- Job: cushion a lithium pouch cell, 25 wide and 50 long, that is strapped under a small quadcopter's flat ABS frame, and stop it sliding. One pad sits ahead of the strap and one behind; both are alike. 100 a year.
- Positions in mm, y aft from the frame's centre. The strap, 0.8 thick, passes between frame and cell from y -8 to 2.
- Openings in the frame's floor end at y ±8.2. Screw recesses begin at y -14.5 in front and 14.3 behind.
- The frame is 25.6 wide there.
- The craft lands on its cell: 41 g above it at 50 g, so 20 N on the two pads together.
- The cell is changed after every flight, and the pads stay on the frame. Dry use.

Self-adhesive foam sheet suits this: it sticks to the frame, grips the pouch and has no hard edge. A laser cuts it to outline.

The room sets the length along the craft. Behind, 6.1 mm is free between floor opening and screw recess; in front, 6.5 mm between strap and recess. A pad 6 long fits both places and has solid floor over it. Across, 24 mm uses nearly the whole width of the cell and stays 0.5 inside its edges. The corners have a radius of 2.

At 1.5 thick, the pad holds the cell 0.7 clear of the strap that passes above it. In a hard landing, 20 N on 281 mm² is about 70 kPa. If the foam gives by more than 0.7 mm, the flat strap bears too, so in a level landing the pouch does not meet the frame. In a landing on the cell's front end it can: the cell tips about the strap's front edge, and its end at y -25 touches the frame once the middle of the front pad is squashed by about 0.85 mm. In a landing on its rear end the cell tips about the strap's rear edge and meets the hard edge of the frame's tail, at y 20.4, once the middle of the rear pad is squashed by about 1.1 mm. How the cell itself takes a hard landing, level or on either end, has to be tested.

CAD program (FreeCAD, mm):

```python
"""Battery pad, drawn about its own middle: z = 0 is the face on the cell, and the top sticks to the frame.
The two pads' middles lie at y -11.2 and 11.2 from the frame's centre."""

import FreeCAD as App
import Part
from FreeCAD import Vector

PAD_W = 24
PAD_L = 6
PAD_T = 1.5
PAD_R = 2

pad = Part.makeBox(PAD_W, PAD_L, PAD_T, Vector(-PAD_W / 2, -PAD_L / 2, 0))
corners = [e for e in pad.Edges if e.BoundBox.ZLength > PAD_T / 2]
pad = pad.makeFillet(PAD_R, corners)

result = pad
Part.show(result)
```
